- Keeps a loose water tank from sliding along its two bearers when the machine is rolled about.
- The bearers are steel angles. Their upright legs are 222 mm apart and rise 27 mm above the surface that the tank stands on.
- The tank is 220 mm wide and 320 mm long, and weighs about 16 kg full. One stop stands 1 mm from each end.
- Load: a sudden halt at half a g, 80 N, spread over the tank's width.
- The tank is lifted over the angles and out sideways for cleaning. The stop must not make that lift higher.
- Splashed with water and coolant.
- Two tanks a machine, so 1,200 stops a year.

A plain strip across the bearers is enough: S235 flat bar, 20 x 3 mm, sawn to 222 mm. It fills the gap between the upright legs, so it locates itself across the bearers. Nothing places it along them: the two stops of a tank are set 322 mm apart, face to face, and then welded at both ends. Bare S235 would rust in the splashes, so the stops are painted together with the bearers after welding.

Spread over 222 mm, 80 N bends it with 80·222/8 = 2,220 N mm. The strip's modulus that way is 20·3²/6 = 30 mm³, so the stress is 74 MPa even if the ends were free to turn.

At 20 mm high it stays 7 mm below the tops of the angles, so it adds nothing to the lift. It needs no holes or bends.

CAD program (build123d, mm):

```python
"""Tank stop."""

from functools import cache
from build123d import *

def pair(half, middle=0):
    return (middle - half, middle + half)


TANK = (220, 320, 220)
TANK_PLAY = 1
ANGLE_T = 3


def block(x, y, z, mode=Mode.ADD, on=Plane.XY):
    """A box between the given limits."""
    with Locations(on.location * Pos(sum(x) / 2, sum(y) / 2, sum(z) / 2)):
        Box(abs(x[1] - x[0]), abs(y[1] - y[0]), abs(z[1] - z[0]), mode=mode)


@cache
def make_tank_stop():
    with BuildPart() as stop:
        block(pair(TANK[0] / 2 + TANK_PLAY), pair(ANGLE_T / 2), (0, 20))
    return stop.part


result = make_tank_stop()
```
